We need the backbone of a fan motor whose rotor turns outside its stator. It holds both bearings and the stator iron, and hangs from the rear flange. All z are from the fan's mounting face.

- Flange: seat at z 5, pilot 46.98 mm across up to z 11.7; four M6 screws on a 60 circle from 45°, reaching 14.5 in.
- Locating bearing: 47 across, z 12 to 26, stopped on its inlet side.
- Floating bearing: 47 across, z 126 to 138, free to slide, with a wave spring 3 high behind it at z 123.
- Stator iron: bore 58, z 48 to 123, stopped at z 48.
- Shaft: up to 25 across between the bearings.
- Winding head: 84 bore, z 23 to 45.
- Earth: M4 × 8 screw at radius 32, 180°.

The stator's reaction is 17 N m at starting, the rotor weighs 12 kg, and the air gap is 0.5 mm. Quantity: 2,000 a year.

Everything here is round and has to be in line, so it is turned from hollow S355 bar. The stack seat is ground and the bores are finished true to it.

Both bearing bores are 47.01 mm, so the standing outer rings slide in. Between them the bore drops to 41 mm, which makes the shoulder for the locating bearing at z 26 and the spring's seat at z 123, and clears the shaft by 8 mm.

The stack seat is 58.05 mm, a 0.05 mm press. Beyond it the tube drops to 57 mm, so the stack starts freely. The head is 74 mm across: it stops the stack at z 48, leaves 5 mm to the winding and has room for the screws. The M6 threads are tapped 17 mm deep for 14.5 mm of screw, with about 3.5 mm of wall to the bearing bore. Under the stack the wall is 8.5 mm, stiff enough that the rotor's 120 N bends it by less than a micrometre.

The press alone does not hold the stack when it is hot. With the seat to js6 and the stack's bore to H6, as little as 0.021 mm of press may be left, and a stack 30 K hotter than the tube takes that up (58 × 0.000012 × 30 = 0.021 mm); on a plain seat nothing else would then keep the stack from turning under the 17 N m. So the seat has a straight knurl next to the head, 15 mm long and raised to 58.2 mm. Even in that hot stack its 114 ridges reach 0.08 mm into the iron ((58.2 - 58.019 - 0.021) / 2), and the 17 N m, 586 N at the seat, press on their flanks with only about 4 N/mm2 (586 / (114 × 15 × 0.08)). The other 60 mm of the seat are ground; they enter the stack first and centre it.

CAD program (OpenSCAD, mm):

```openscad
// Bearing tube.

$fn = 192;

SCREW_CIRCLE = 60;
SCREW_D = 6;
EARTH_D = 4;
EARTH_L = 8;
EARTH_R = 32;
EARTH_ANGLE = 180;
EARTH_DRILLED = 11;
STACK_Z = 48;
STACK_L = 75;
STACK_BORE = 58;
STACK_END = STACK_Z + STACK_L;
BEARING_D = 47;
END_W = 14;
END_Z = 12;
FLOAT_Z = 126;
TUBE_Z = 5;
TUBE_END = 139;
TUBE_HEAD = 74;
TUBE_BORE = 41;
TUBE_TAPPED = 17;
TUBE_DRILLED = 20;
SPRING_L = 3;
PRESS = 0.05;  // interference of the press fits
LEAD_IN = 0.5;  // chamfer of the tube's ends; also how far the free end lies inside the stack's bore
RACE_PLAY = 0.01;
KNURL_L = 15;  // keys the stator stack to the tube when it is the hotter of the two
KNURL_D = 58.2;  // over the ridges
KNURL_RIDGES = 114;  // 1.6 apart
PITCH = [[4, 0.7], [6, 1]];  // ISO 261
eps = 0.01;

// A blind thread along +z, with its tap drill's hole and point.
module tapped_hole(d, tapped, drilled) {
    core = (d - lookup(d, PITCH)) / 2;
    rotate_extrude()
        polygon([[0, -eps], [d / 2, -eps], [d / 2, tapped], [core, tapped],
                 [core, drilled], [0, drilled + 0.6 * core]]);
}

head = TUBE_HEAD / 2;
seat = (STACK_BORE + PRESS) / 2;
free = STACK_BORE / 2 - LEAD_IN;
race = (BEARING_D + RACE_PLAY) / 2;
near = END_Z + END_W;
far = FLOAT_Z - SPRING_L;

module tube() {
    rotate_extrude()
        polygon([
            [head - LEAD_IN, TUBE_Z], [head, TUBE_Z + LEAD_IN],
            [head, STACK_Z], [seat, STACK_Z],
            [seat, STACK_END], [free, STACK_END + 2],
            [free, TUBE_END - LEAD_IN], [free - LEAD_IN, TUBE_END],
            [race + LEAD_IN, TUBE_END], [race, TUBE_END - LEAD_IN],
            [race, far], [TUBE_BORE / 2, far],
            [TUBE_BORE / 2, near], [race, near],
            [race, TUBE_Z + LEAD_IN], [race + LEAD_IN, TUBE_Z]
        ]);
}

// Straight ridges on the stack seat, next to the head; they start inside the head.
module knurl() {
    crest = KNURL_D / 2;
    translate([0, 0, STACK_Z - 0.5])
        linear_extrude(height = KNURL_L + 0.5)
            for (n = [1 : KNURL_RIDGES])
                rotate(n * 360 / KNURL_RIDGES)
                    polygon([[crest - 0.5, -0.5], [crest, 0], [crest - 0.5, 0.5]]);
}

difference() {
    union() {
        tube();
        knurl();
    }
    for (angle = [45 : 90 : 315])
        rotate(angle)
            translate([SCREW_CIRCLE / 2, 0, TUBE_Z])
                tapped_hole(SCREW_D, TUBE_TAPPED, TUBE_DRILLED);
    rotate(EARTH_ANGLE)
        translate([EARTH_R, 0, TUBE_Z])
            tapped_hole(EARTH_D, EARTH_L, EARTH_DRILLED);
}
```
